This rail ties the two legs of a drone's landing skid together and carries a folding spray boom at its middle. Take the rail's midpoint as datum. The legs are 6061 tubes, 18 mm outside. Their centre lines cross the rail's axis 256.5 mm to each side, in one plane with it, and lean 26 degrees from square, spreading toward the ground. The frame is heat-treated and coated after joining. The legs are otherwise closed, but each has a 3 mm hole that opens into the rail's end.

The boom's bracket grips the middle 24 mm with a bore of 18.1 mm. A knock on the boom twists the rail there with 20 N m, shared by both ends. It works outdoors in spray mist. We need 600 a year.

The bracket's bore settles the outside at 18 mm, and joining to 6061 legs points to 6061 tube, welded. Half of the 20 N m goes to each end. With a 1.2 mm wall the tube's torsion constant is about 4,490 mm⁴, so 10 N m gives 10,000 x 9 / 4,490 = 20 MPa. That leaves room for the weld.

The tube is sawn and both ends are coped to the 18 mm leg at its 26 degree lean, so that the weld follows a close joint. A full cope would end in two knife-edged lips beside the leg, which would burn away. I therefore cut the tube 3 mm short of each leg's centre line.

The closed legs breathe into the rail, so the rail needs an outlet of its own, or hot air would blow through the last weld. A 3 mm hole goes through its middle, where the bracket covers it later.

CAD program (CadQuery, mm):

```python
"""Lower rail."""

from math import cos, radians, sin, tan
import cadquery as cq

FRAME_D, FRAME_WALL = 18, 1.2
LEG_X = 135
KNEE_Z = 379
LEG_SPREAD = 26
LEG_LEAN = 10.5
WELD_VENT = 3
LOWER_RAIL_Z, COPE_SHORT = 134, 3


def leg_x_at(z):
    """The middle of a leg at height z, from the middle of the frame."""
    down = (KNEE_Z - z) / cos(radians(LEG_LEAN))
    return LEG_X + down * tan(radians(LEG_SPREAD))


# half the length between the tubes that it joins
half = leg_x_at(LOWER_RAIL_Z)

# A tube along x, coped at both ends to the tube that it is welded to.
rail = (
    cq.Workplane("YZ")
    .circle(FRAME_D / 2)
    .circle(FRAME_D / 2 - FRAME_WALL)
    .extrude(half - COPE_SHORT, both=True)
)
for end in (-1, 1):
    way = (end * sin(radians(LEG_SPREAD)), 0, -cos(radians(LEG_SPREAD)))
    leg = (
        cq.Workplane(cq.Plane(origin=(end * half, 0, 0), xDir=(0, 1, 0), normal=way))
        .circle(FRAME_D / 2)
        .extrude(30, both=True)
    )
    rail = rail.cut(leg)

vent = cq.Workplane("XY").circle(WELD_VENT / 2).extrude(FRAME_D, both=True)
result = rail.cut(vent)
```
